A spring unit rocks between two ears on a pair of stub shafts; please design the stub. Distances run outward from the unit's mid-plane.

The unit's boss ends at 195 mm. It has a 50 mm recess, 8 mm deep, with an M16 thread 31 mm deep behind it. A loose spacer ring, 50.1 mm bore and 60 mm outside, lies from 195 to 207 mm. Then comes a spherical roller bearing, 50 x 90 x 23 mm, to 230 mm. Its inner ring must be held fast to the unit. A cap leaves 78 mm of diameter out to 240 mm, narrowing to 36 mm at 256 mm.

The springs pull with 24 to 42 kN, shared by both stubs. The bearing is greased and the motion slow. 3,000 a year.

Each stub carries 21 kN at the bearing's middle, 23.5 mm outside the boss. That bends it with 21,000 × 23.5 = 494 Nm. At the boss face, with 49.9 mm outside and a 17.5 mm bore, the stress is about 41 MPa. 42CrMo4 bears this with ample room for the changing load.

The recess holds only 7.5 mm of the shaft, with play, so the moment reaches the boss through the clamped rings. The spacer's face, 50.1 to 60 mm, has 856 mm² and a section modulus of 10,900 mm³. It stays shut all round from 494,000 × 856 / 10,900 = 39 kN of clamping. An M16 screw of class 12.9, fully tightened, gives over 100 kN.

The shaft is turned from bar as a sleeve for one M16 screw. An 8 mm thick, 60 mm collar presses the inner ring and the spacer against the boss. The shaft's inner end stops 0.5 mm short of the recess's floor, so the screw clamps the rings and not the shaft.

Only the bearing's seat is a full 50 mm. Inward of it the shaft is 0.12 mm smaller, so spacer and recess slip over it. The collar ends at 238 mm, which leaves the screw's 16 mm head 2 mm inside the cap.

The model, in CadQuery:

```python
"""Pivot shaft."""

import cadquery as cq

CLEAR = {3: 3.4, 4: 4.5, 5: 5.5, 6: 6.6, 8: 9, 10: 11, 12: 13.5, 16: 17.5, 20: 22, 24: 26}
FLOAT = 0.5
PIVOT_D = 50
PIVOT_BEARING_W = 23
PIVOT_BEARING_AT = 207
BOSS_OUT = 195
BOSS_SUNK = 8

PIVOT_COLLAR = PIVOT_BEARING_AT + PIVOT_BEARING_W
PIVOT_SHAFT = [
    (CLEAR[16] / 2, BOSS_OUT - BOSS_SUNK + FLOAT),
    (PIVOT_D / 2 - 0.06 - 1, BOSS_OUT - BOSS_SUNK + FLOAT),
    (PIVOT_D / 2 - 0.06, BOSS_OUT - BOSS_SUNK + FLOAT + 1),
    (PIVOT_D / 2 - 0.06, PIVOT_BEARING_AT - 3),
    (PIVOT_D / 2, PIVOT_BEARING_AT - 2),
    (PIVOT_D / 2, PIVOT_COLLAR),
    (30 - 0.5, PIVOT_COLLAR),
    (30, PIVOT_COLLAR + 0.5),
    (30, PIVOT_COLLAR + 8 - 1),
    (30 - 1, PIVOT_COLLAR + 8),
    (CLEAR[16] / 2, PIVOT_COLLAR + 8),
]

result = cq.Workplane("XZ").polyline(PIVOT_SHAFT).close().revolve(360, (0, 0, 0), (0, 1, 0))
```
